- One of the radial arms of a suction frame that lifts card.
- Datum: the frame's axis; distances run outward along the part, and its top is level.
- Inner end: hangs under a plate with 6.6 mm holes at 60 and 105 mm.
- Outer end: a flat cross bar lies on top, with a 6.6 mm hole at 390 mm.
- All screws are M6 and come from above.
- A washer of 24 mm radius turns round the axis at this level. The next arm lies 45° away.
- A 6 mm vacuum tube runs along the top.
- Load: 45 N down at the outer end.
- The frame rides at the tip of a long robot arm, so it should be light.
- 240 a year.

Stock bar needs no shaping here: 19.05 mm square 6061-T6, sawn to 357 mm, tapped and anodised. A square section gives a flat top for plate, bar and tube.

The three M6 threads, at 60, 105 and 390 mm, go right through. With threads in the spoke, no nuts are needed underneath.

It starts 45 mm from the axis, clear of the turning washer, with 17 mm between neighbouring ends. It runs 12 mm past the outer screw.

The weakest section is at the 105 mm thread, where 45 x 285 = 12.8 N m acts on a width reduced by 6 mm: 12,800 / 789 = 16 MPa. The outer end sags 45 x 285³ / (3 x 69,000 x 10,975) = 0.5 mm, which is little for a frame that carries soft cups.

The part in OpenSCAD (millimetres):

```openscad
// Spoke.

$fn = 96;

CUPS_Y = 720;
SPOKE = 19.05;
SPOKE_FROM = 45;
SPOKE_SCREWS = [60, 105];
SPOKE_LANDS = 150;
SPOKE_R = norm([SPOKE_LANDS, CUPS_Y / 2]);
SPOKE_TO = round(SPOKE_R + 12);
SPOKE_THREAD = 6;
eps = 0.01;

module spoke_holes() {
    for (r = concat(SPOKE_SCREWS, [SPOKE_R]))
        translate([r, 0, -SPOKE - eps])
            cylinder(d = SPOKE_THREAD, h = SPOKE + 2 * eps);
}

module spoke() {
    difference() {
        translate([SPOKE_FROM, -SPOKE / 2, -SPOKE])
            cube([SPOKE_TO - SPOKE_FROM, SPOKE, SPOKE]);
        spoke_holes();
    }
}

spoke();
```
